- Hinge for one folding propeller blade on a spraying drone. The blade swings on it by hand and is flung straight in flight.
- Stack along the axis, from the floor of the lower seat: aluminium hub plate, 12.0 mm seat, 2.5 mm deep; then a 9.5 mm gap; then an aluminium top bar with an equal seat.
- In the gap: a blade eye 6.5 mm thick with a 12.1 mm bore, two 1 mm washers and a disc spring 1 mm high as fitted.
- An M5 screw on the axis draws bar and plate together. The spring must keep its height when the screw is tight.
- Load: 4.1 kN sideways from the blade at 4,200 rpm.
- Wet with pesticide and never greased.
- 19,200 a year.

This part does two jobs: it carries the blade's pull, and it sets the gap so that a tight screw can't crush the spring. A plain sleeve does both. At 14.5 mm long it bottoms in both seats and fixes the gap at 9.5 mm.

The outside is 11.97 mm: 0.03 mm of play in the seats, so it stands square, and 0.13 mm in the eye, so the blade turns. The bore is 5.5 mm, which clears the M5 screw and keeps it out of the load path.

With both ends held, 4.1 kN crosses two sections of 89 mm² each, or 23 MPa in shear on average. Bending between the seats adds about 56 MPa.

Stainless 303 resists the chemicals less well than 304 but cuts freely, which matters at 19,200 a year: each is turned, drilled and parted off bar. Chamfers of 0.3 mm lead it into the seats.

The part in build123d (millimetres):

```python
"""Blade pivot."""

from build123d import *

CLEAR = {3: 3.4, 4: 4.5, 5: 5.5}
PIVOT_D = 12
PIVOT_PLAY = 0.03
PIVOT_LENGTH = 14.5


def turned(profile, axis=Axis.Z, mode=Mode.ADD, at=Location()):
    """A body of revolution from (diameter, place along the axis)."""
    points = [(d / 2, 0, s) if axis == Axis.Z else (s, 0, d / 2) for d, s in profile]
    add(at * Solid.revolve(Face(Wire.make_polygon(points)), 360, axis), mode=mode)


PIVOT_PROFILE = [(PIVOT_D - PIVOT_PLAY - edge, z) for edge, z in ((0.6, 0), (0, 0.3), (0, PIVOT_LENGTH - 0.3), (0.6, PIVOT_LENGTH))]

with BuildPart() as part:
    turned([(CLEAR[5], 0), *PIVOT_PROFILE, (CLEAR[5], PIVOT_LENGTH)])

result = part.part
```
